- Job: names the two brake-release buttons on the nose of a driverless forklift.
- Datum: the point midway between two M5 threads, 105 mm apart on a level line, in the flat 12 mm steel nose.
- The buttons' axes lie 60 mm below the datum, 46 mm to the left and 59 mm to the right. Their round collars are 54 mm across.
- A towing eye's flange begins 113 mm to the left.
- People brush past it, and it is wiped clean of ceramic dust.
- No load.
- Quantity: 40 a year.

A label in the open needs to lie flat and not rust, so this is 1 mm aluminium 5052, laser cut and powder coated black.

It is 188 x 40 mm, wide enough to stand over both buttons. Its lower edge lies 30 mm below the screw line, and the collars begin at 33, which leaves 3 mm. The left edge ends 94 mm out, clear of the towing eye.

The two 5.5 mm holes sit 10 mm above the plate's middle. That leaves a strip about 25 mm high under the screw heads for the wording, right above the buttons it names. A blank plate would name nothing, so "BRAKE RELEASE - HOLD BOTH" is engraved in that strip; the buttons free the brakes only while both are held. The letters are 8 mm high and the line is 173 mm long, which leaves 7.5 mm at each end. They are cut after coating, through the black and 0.2 mm into the metal, so that they show bright and wiping off the dust doesn't wear them away.

Corners are rounded to 3 mm and the cut edges dressed to a 0.3 mm chamfer, because hands and cloths pass over them.

CAD program (FreeCAD, mm):

```python
"""Legend plate. The origin is the middle of its back; the brief's datum, midway between the screws, lies 10 mm above it."""

import math

import FreeCAD as App
import Part
from FreeCAD import Vector

SIDES = (-1, 1)


def pair(w, at=(0, 0)):
    return [(at[0] + i * w / 2, at[1]) for i in SIDES]


LEGEND_SCREWS = pair(105, (0, 10))
EDGE_BREAK = 0.3
WORDING, LETTER_PITCH, LETTER_FOOT, ENGRAVED, CUTTER = "BRAKE RELEASE - HOLD BOTH", 7, -11, 0.2, 1
# Each letter is the cutter's paths, through points given by their x and y in mm. The strokes end round; they are drawn square.
LETTERS = {"A": "00 05 17 37 45 40, 03 43", "B": "00 07 37 46 45 34 04, 34 43 41 30 00", "D": "00 07 27 45 42 20 00", "E": "47 07 00 40, 04 34",
           "H": "00 07, 40 47, 04 44", "K": "00 07, 03 47, 14 40", "L": "07 00 40", "O": "10 01 06 17 37 46 41 30 10",
           "R": "00 07 37 46 45 34 04, 24 40", "S": "46 37 17 06 05 14 34 43 41 30 10 01", "T": "07 47, 27 20", "-": "14 34"}


def block(w, h, z0, z1, r):
    box = Part.makeBox(w, h, z1 - z0, Vector(-w / 2, -h / 2, z0))
    corners = [e for e in box.Edges if e.BoundBox.ZLength > (z1 - z0) / 2]
    return box.makeFillet(r, corners)


def holes(piece, d, spots):
    """Through a plate."""
    return piece.cut([Part.makeCylinder(d / 2, 3, Vector(x, y, -1)) for x, y in spots])


def break_edges(piece, size=EDGE_BREAK):
    """Chamfers the cut edges on both faces of a flat plate."""
    return piece.makeChamfer(size, [e for e in piece.Edges if e.BoundBox.ZLength < 0.01])


def engrave(piece, words, foot, floor):
    """Cuts a line of letters, centred on x = 0, from above down to z = floor."""
    strokes = []
    for k, letter in enumerate(words):
        left = LETTER_PITCH * (k - (len(words) - 1) / 2) - 2
        for path in LETTERS.get(letter, "").split(", "):
            points = [(left + int(x), foot + int(y)) for x, y in path.split()]
            for a, b in zip(points, points[1:]):
                u, v = b[0] - a[0], b[1] - a[1]
                length, end = math.hypot(u, v), 0 if u and v else CUTTER / 2
                stroke = Part.makeBox(length + 2 * end, CUTTER, 1, Vector(a[0] - end, a[1] - CUTTER / 2, floor))
                stroke.rotate(Vector(a[0], a[1], floor), Vector(0, 0, 1), math.degrees(math.atan2(v, u)))
                strokes.append(stroke)
    return piece.cut(strokes).removeSplitter()


w = 188
h = 40
screws = LEGEND_SCREWS

plate = block(w, h, 0, 1, r=3)
plate = break_edges(plate)
plate = holes(plate, 5.5, screws)
plate = engrave(plate, WORDING, LETTER_FOOT, 1 - ENGRAVED)  # after coating

result = plate
Part.show(result)
```
